- Bottom band of a gilt carriage clock. It carries the movement, four corner columns and two doors.
- Datum: centre of the top face; x right, y back.
- Columns 14 × 10, outer faces at x ±71, y ±49. M4 rods at (±64, ±43); 2 mm steady pins at x ±59.7 and ±68.3, y ±45.5, 3 deep.
- Movement: two M3×10 screws from below at (±42, 7), needing 7 mm of thread above.
- Doors: 2 mm hinge pins at ±(−53.2, −47.1), 2 mm stops at ±(52.7, −43.5), M3×7 ball plungers at ±(49, −46.5), set from below.
- Cord guide, 5 mm, at (−34, 2.5).
- Ornaments 16.2 high on all four sides, centred 11 below the top, each on two 2 mm spring pins 42 apart.
- A 165 N snatch at the handle, about 41 N a corner.
- Under 0.9 kg; 60 a year.

A solid block 142 × 98 × 20 would weigh about 2.4 kg, so the mass limit makes this a hollow band, open below: 4 mm walls and a 3 mm deck, about 0.75 kg. The deck leaves 7 mm of each M3×10 screw for the movement.

The corners stay solid, as bosses 26 × 13 mm measured from the outside. They hold the tie rods in 4.5 mm holes, and the steady pins, hinge pins and plungers. Each plunger hole is opened to 3.2 mm for 12 mm from below, so only the top 8 mm is threaded.

The 20 mm height, less a 2 mm ledge, gives the 16.2 mm ornament an 18 mm field. Its pins go through the wall.

It is milled from C360 brass and gilded. The pocket's inside corners are rounded for the cutter. A ball cutter stipples the front with dimples 0.2 deep, and leaves a plain band behind the middle of the ornament. The holes for solid pins are 1.98 mm for a press fit, those for the spring pins 2 mm.

The part in CadQuery (millimetres):

```python
"""Base. The origin is the centre of the underside, z up; the top face is at z = 20."""

import cadquery as cq

FIT = 0.02
DOWEL = 2 - FIT

CASE_W, CASE_D, LEDGE, LEDGE_T = 142, 98, 2, 2
FRAME_H, DECK_T, WALL, BOSS_W, BOSS_D = 20, 3, 4, 26, 13  # deck, wall and bosses
PILLAR_W = 14
BAND_MID = (FRAME_H - LEDGE_T) / 2
TIE_X, TIE_Y, TIE_HOLE = 64, 43, 4.5  # ISO 273 clearance for M4
TIES = [(sx * TIE_X, sy * TIE_Y) for sy in (-1, 1) for sx in (-1, 1)]
STEADY_X, STEADY_Y = 4.3, 2.5  # two pins square each end of a pillar
STEADY_PINS = [(x + side * STEADY_X, y * (1 + STEADY_Y / TIE_Y)) for x, y in TIES for side in (-1, 1)]
DIMPLE_R, DIMPLE_DEEP, DIMPLE_PITCH = 1.25, 0.2, 1.7
MOUNT_PIN = 21
SPRING_PIN_D = 2
DOOR_W = CASE_W - 2 * PILLAR_W - 0.6
BAR_W = 8
DOOR_BACK = -CASE_D / 2 + 4.5
HINGE_IN = 3.5
HINGE_DEEP = 2.6
HINGE_HOLE = 4.5
HINGE = (HINGE_IN - DOOR_W / 2, DOOR_BACK - HINGE_DEEP)
DOOR_STOP = (DOOR_W / 2 - BAR_W / 2, DOOR_BACK + 1)
CATCH = (49, DOOR_BACK - 2)
CATCH_L = 7
CATCH_ENTRY = 3.2
CORD_HOLE = (-34, 2.5)
CORD_SEAT = 5
FRONT_Y = -15.5
PLATE_T = 2.5
GAP = 40
POST_X = 42


def stipple():
    """The dimples on the front (x, z), but for a plain band behind the middle of the ornament."""
    rows = [(x * DIMPLE_PITCH + row % 2 * DIMPLE_PITCH / 2, BAND_MID + row * 1.5) for row in range(-5, 6) for x in range(-41, 42 - row % 2)]
    return [(x, z) for x, z in rows if abs(z - BAND_MID) > 5.5 - abs(x) / 12]


def hollow():
    """The room under the deck, between the four corner bosses."""
    x, y = CASE_W / 2 - WALL, CASE_D / 2 - WALL
    bx, by = CASE_W / 2 - BOSS_W, CASE_D / 2 - BOSS_D
    height = FRAME_H - DECK_T
    wide = cq.Workplane("XY").rect(2 * x, 2 * by).extrude(height).edges("|Z").fillet(5.5)
    deep = cq.Workplane("XY").rect(2 * bx, 2 * y).extrude(height).edges("|Z").fillet(5.5)
    inner_corners = cq.selectors.BoxSelector((-bx - 1, -by - 1, -1), (bx + 1, by + 1, height + 1))
    return wide.union(deep).edges("|Z").edges(inner_corners).fillet(3)


def frame():
    """The hollow band with its ledge, open side down."""
    ledge = (
        cq.Workplane("XY", origin=(0, 0, FRAME_H - LEDGE_T))
        .rect(CASE_W + 2 * LEDGE, CASE_D + 2 * LEDGE)
        .extrude(LEDGE_T)
    )
    pins = [(-MOUNT_PIN, 0), (MOUNT_PIN, 0)]
    mid = (0, 0, BAND_MID)
    front_back = cq.Workplane("XZ", origin=mid).pushPoints(pins).circle(SPRING_PIN_D / 2).extrude(CASE_D, both=True)
    sides = cq.Workplane("YZ", origin=mid).pushPoints(pins).circle(SPRING_PIN_D / 2).extrude(CASE_W, both=True)
    return (
        cq.Workplane("XY")
        .rect(CASE_W, CASE_D)
        .extrude(FRAME_H)
        .union(ledge)
        .cut(hollow())
        .cut(front_back)
        .cut(sides)
        .copyWorkplane(cq.Workplane("XY", origin=(0, 0, FRAME_H)))
        .pushPoints(TIES)
        .hole(TIE_HOLE)
        .pushPoints(STEADY_PINS)
        .hole(DOWEL, 4)
    )


def dimples():
    """Marks of a ball cutter on the front band."""
    return (
        cq.Workplane("XZ", origin=(0, -CASE_D / 2 - DIMPLE_R + DIMPLE_DEEP, 0))
        .pushPoints(stipple())
        .sphere(DIMPLE_R, direct=(0, 0, -1), angle1=52, angle2=90, combine=False)
    )


BASE_PINS = [(side * x, side * y) for x, y in (HINGE, DOOR_STOP) for side in (1, -1)]
CATCHES = [(side * CATCH[0], side * CATCH[1]) for side in (-1, 1)]
MOVEMENT_SCREWS = [(sx * POST_X, FRONT_Y + PLATE_T + GAP / 2) for sx in (-1, 1)]

catch_entries = cq.Workplane("XY").pushPoints(CATCHES).circle(CATCH_ENTRY / 2).extrude(FRAME_H - CATCH_L - 1)

result = (
    frame()
    .copyWorkplane(cq.Workplane("XY", origin=(0, 0, FRAME_H)))
    .pushPoints(MOVEMENT_SCREWS)
    .hole(3.4)
    .pushPoints([CORD_HOLE])
    .hole(CORD_SEAT)
    .pushPoints(CATCHES)
    .hole(3)
    .cut(catch_entries)
    .pushPoints(BASE_PINS)
    .hole(DOWEL, HINGE_HOLE)
    .cut(dimples())
)
```
